Each fan of a four-fan aircraft hangs on the end of a steel tube, and this part joins that tube to the fan motor. Measure from a flat on the motor, which lies 68 mm from the fan's axis. The flat has four tapped M6 holes, at ±35 mm along the fan axis and ±14 mm across it. The tube, 39.9 mm in diameter with a 28 mm bore, ends 47 mm from the flat. It has three tapped M6 holes on its aft side, at 55, 69 and 83 mm.

A cable bundle 25.4 mm wide leaves the tube and turns aft between 17 and 35 mm. A cover is held by an M4 screw on the front side at 32 mm. Peak thrust is 1,320 N along the fan axis, and the tilt drive can put 372 N·m into the tube. The yearly need is 48.

The joint must pass bending and torque, let the cables out, and come apart with three screws. I turn it from 7075 bar, then mill the flats, holes and window.

The tube enters 45 mm deep into a 40 mm bore and stops on a shoulder. The wall round it is 5 mm. At the drive's peak the three screws share 372 N·m / 0.02 m = 18.6 kN, or 6.2 kN each in shear. Their heads sit on spot faces.

The foot is a 92 mm disc, 10 mm thick, cut to 52 mm wide to suit the bolt pattern. The cable window is 28 mm square, in the aft wall only, with 5 mm corners. It is the weak section: thrust gives 1,320 N × 0.112 m = 148 N·m at its outer end. Over about 4,750 mm³ that is 31 MPa in bending, low for this alloy. The drive's torque adds to it at the open window, which is to be tested.

The model, in build123d:

```python
"""Spar socket."""

from math import cos, radians, sin
from build123d import *

TUBE_D = 40
SOCKET_FLAT, SOCKET_D, SOCKET_BORE, SOCKET_LENGTH, SOCKET_GRIP, SOCKET_FOOT = 68, 50, 32, 92, 45, 10
SOCKET_FOOT_D, SOCKET_FOOT_FLAT, SOCKET_BOLTS, SOCKET_SCREWS = 92, 26, (35, 14), (9, 23, 37)
SPAR_SCREW = (100, 30)


def polar(radius, angle):
    return radius * cos(radians(angle)), radius * sin(radians(angle))


def corners(width, length, x=0, y=0):
    return [(x + i * width / 2, y + j * length / 2) for i in (-1, 1) for j in (-1, 1)]


def outline(points, plane=Plane.XZ):
    """A sketch with straight sides; on the XZ plane, the half section (radius, z) of a turned piece."""
    with BuildSketch(plane) as sketch:
        Polygon(*points, align=None)
    return sketch.sketch


def bores(points, d, z0, z1):
    """Round bars along z, to cut holes with."""
    return [Solid.make_cylinder(d / 2, abs(z1 - z0), Plane((x, y, min(z0, z1)))) for x, y in points]


def bore(start, way, d, depth):
    return Solid.make_cylinder(d / 2, depth, Plane(origin=start, z_dir=way))


def radial(angle, z, d, r0, r1):
    """A round bar that points away from the z axis."""
    return bore((*polar(r0, angle), z), (*polar(1, angle), 0), d, r1 - r0)


def block(x0, x1, y0, y1, z0, z1):
    return Solid.make_box(x1 - x0, y1 - y0, z1 - z0, Plane((x0, y0, z0)))


SOCKET_OUTLINE = [(SOCKET_FOOT_D / 2, 0), (SOCKET_FOOT_D / 2, SOCKET_FOOT), (SOCKET_D / 2, SOCKET_FOOT), (SOCKET_D / 2, SOCKET_LENGTH - 0.5),
                  (SOCKET_D / 2 - 0.5, SOCKET_LENGTH), (TUBE_D / 2 + 1, SOCKET_LENGTH), (TUBE_D / 2, SOCKET_LENGTH - 1),
                  (TUBE_D / 2, SOCKET_LENGTH - SOCKET_GRIP), (SOCKET_BORE / 2, SOCKET_LENGTH - SOCKET_GRIP), (SOCKET_BORE / 2, 0)]
SOCKET_HOLES = corners(2 * SOCKET_BOLTS[0], 2 * SOCKET_BOLTS[1])
SOCKET_SPOT, SOCKET_WINDOW = 24, (16, 44, 28)  # seat of the tube screws; from, to and width of the cable window

with BuildPart() as socket:
    revolve(outline(SOCKET_OUTLINE), Axis.Z)
    add(block(-50, 50, -SOCKET_FOOT_FLAT, SOCKET_FOOT_FLAT, 0, SOCKET_LENGTH), mode=Mode.INTERSECT)
    add(bores(SOCKET_HOLES, 6.6, 0, SOCKET_FOOT), mode=Mode.SUBTRACT)
    add([radial(0, SOCKET_LENGTH - at, 6.1, 0, 30) for at in SOCKET_SCREWS], mode=Mode.SUBTRACT)
    add([radial(0, SOCKET_LENGTH - at, 11, SOCKET_SPOT, 30) for at in SOCKET_SCREWS], mode=Mode.SUBTRACT)
    add(radial(180, SPAR_SCREW[0] - SOCKET_FLAT, 4, 0, 30), mode=Mode.SUBTRACT)  # M4, for the fairing
    with BuildSketch(Plane.YZ):
        with Locations((0, sum(SOCKET_WINDOW[:2]) / 2)):
            RectangleRounded(SOCKET_WINDOW[2], SOCKET_WINDOW[1] - SOCKET_WINDOW[0], 5)
    extrude(amount=30, mode=Mode.SUBTRACT)

result = socket.part
```
